A jack has a wire carrying handle that swings on two studs, one on each side of its oil tank. Design the stud; with two per jack that makes 6,000 a year.

The tank's wall is the datum: mild steel, 2.5 mm thick, 114 mm across. The stud stands square on it and becomes part of it for good. The handle ends in an eye of 4 mm wire, 7 mm inside, which must turn freely on the stud and never slip off.

The lifted weight is 200 N, so 100 N on each stud, across its axis. Allow three times that for jerks. Keep within 12 mm of the wall. The stud is painted along with the tank.

Cold heading suits a small headed pin in these numbers. Turned from 11 mm bar, half the metal would go into chips. The steel is C10C, made for heading and low enough in carbon to weld straight onto the tank.

The neck is 6 mm, so the 7 mm eye turns with 1 mm of play. It is 5 mm long for a 4 mm wire, which leaves the eye loose after painting. The head is 11 mm across and overlaps the eye's hole by 2 mm all round; it is 2 mm thick, so the whole stud stands 7 mm off the wall.

Strength isn't the issue. With a jerk of 300 N and the wire against the head, 3 mm from the wall, the neck bends with 42 MPa.

The part in FreeCAD (millimetres):

```python
"""Bail stud."""

import FreeCAD as App
import Part
from FreeCAD import Vector

STUD_D, STUD_L, STUD_HEAD, STUD_HEAD_H = 6, 5, 11, 2

stud = Part.makeCylinder(STUD_D / 2, STUD_L)
head = Part.makeCylinder(STUD_HEAD / 2, STUD_HEAD_H, Vector(0, 0, STUD_L))
top_edges = [e for e in head.Edges if e.CenterOfMass.z > STUD_L + STUD_HEAD_H - 1e-4]
head = head.makeChamfer(0.5, top_edges)

result = stud.fuse(head).removeSplitter()
Part.show(result)
```
